A robot arm's waist motor stands beside a hollow reducer and has to drive the reducer's input sleeve at 4 to 1. This part takes the drive from the motor's pinion to the sleeve. Heights count from the sleeve's end face, upward.

- Sleeve: 77.96 mm outside, 56 bore, six M5 threads on a 67 mm circle in its end.
- Pinion: 22 teeth, module 1.5, 20°, axis 82.5 mm from the sleeve's; its teeth reach from -3 to +14.
- A fixed cable tube of 50 mm runs through the middle.
- Room: 140 mm across, from -9 to +16.
- Torque 38 N m at peak; 1365 rpm; greased.
- The shop cannot grind tooth flanks.
- 300 a year.

A ratio of 4 gives 88 teeth, and 1.5 × (88 + 22) / 2 is the 82.5 mm I am given. The blank is 135 mm across, 2.5 mm clear of the room's wall.

At peak the teeth carry 38 / 0.066 = 576 N. Over a 16 mm face that is roughly 53 MPa at the root, with a form factor of 2.2. That is little, but the teeth must last, so I take 16MnCr5: turned, hobbed, case-hardened, and ground on the seats only.

A recess of 78 mm, 3 mm deep, drops over the sleeve and centres the gear. Above it the bore closes to 54 mm, which leaves a web for the six M5 screws and 2 mm round the cable tube. The gear's top is at +13, and a screw head standing on it would reach +18, through the roof at +16. The heads therefore sink into counterbores 5 mm deep, with 8 mm of steel left under them.

The model, in CadQuery:

```python
"""Centre gear. Here z counts from the underside of the robot's base: the sleeve's end face lies at z = 174."""

import math
import cadquery as cq

LEAD_IN = 0.5
BACKLASH = 0.08
CLEAR = {3: 3.4, 4: 4.5, 5: 5.5, 6: 6.6, 8: 9, 10: 11, 12: 13.5, 16: 18}
WAIST_SLEEVE, WAIST_BORE, WAIST_SLEEVE_TOP = 78, 56, 174
WAIST_TEETH = (88, 22)
MODULE = 1.5
WAIST_GEAR_Z = (171, 187)
WAIST_GEAR_SCREWS = (67, 6)  # pitch circle diameter, count


def toothed(module, teeth, z0, z1):
    """Involute spur teeth of 20 degrees, one of them on the x axis."""
    pitch = module * teeth / 2
    base, root, tip = pitch * math.cos(math.radians(20)), pitch - 1.25 * module, pitch + 1.1 * module

    def roll(r):
        angle = math.acos(min(1, base / r))
        return math.tan(angle) - angle

    def at(r, k, side):
        half = (math.pi * module / 2 - BACKLASH) / (2 * pitch) + roll(pitch) - roll(r)
        a = math.tau * k / teeth + side * half
        return (r * math.cos(a), r * math.sin(a))

    outline = cq.Workplane("XY", origin=(0, 0, z0)).moveTo(*at(root, 0, -1))
    for k in range(teeth):
        if k:
            outline = outline.lineTo(*at(root, k, -1))
        outline = (
            outline.threePointArc(at(pitch, k, -1), at(tip, k, -1))
            .lineTo(*at(tip, k, 1))
            .threePointArc(at(pitch, k, 1), at(root, k, 1))
        )
    return outline.close().extrude(z1 - z0)


def over_teeth(module, teeth):
    return module * (teeth + 2)


bottom, top = WAIST_GEAR_Z
outer = over_teeth(MODULE, WAIST_TEETH[0]) / 2
sleeve = WAIST_SLEEVE / 2
bore = (WAIST_BORE - 2) / 2

# turned blank, with every outer corner chamfered
gear = (
    cq.Workplane("XZ")
    .polyline([
        (sleeve + LEAD_IN, bottom),
        (outer - LEAD_IN, bottom),
        (outer, bottom + LEAD_IN),
        (outer, top - LEAD_IN),
        (outer - LEAD_IN, top),
        (bore + LEAD_IN, top),
        (bore, top - LEAD_IN),
        (bore, WAIST_SLEEVE_TOP + LEAD_IN),
        (bore + LEAD_IN, WAIST_SLEEVE_TOP),
        (sleeve, WAIST_SLEEVE_TOP),
        (sleeve, bottom + LEAD_IN),
    ])
    .close()
    .revolve(360, (0, 0, 0), (0, 1, 0))
)

# screw holes and counterbores
gear = (
    gear.faces(">Z")
    .workplane(origin=(0, 0, top))
    .polarArray(WAIST_GEAR_SCREWS[0] / 2, 30, 360, WAIST_GEAR_SCREWS[1])
    .cboreHole(CLEAR[5], 9.5, 5)
)

gear = gear.intersect(toothed(MODULE, WAIST_TEETH[0], *WAIST_GEAR_Z))

result = gear
```
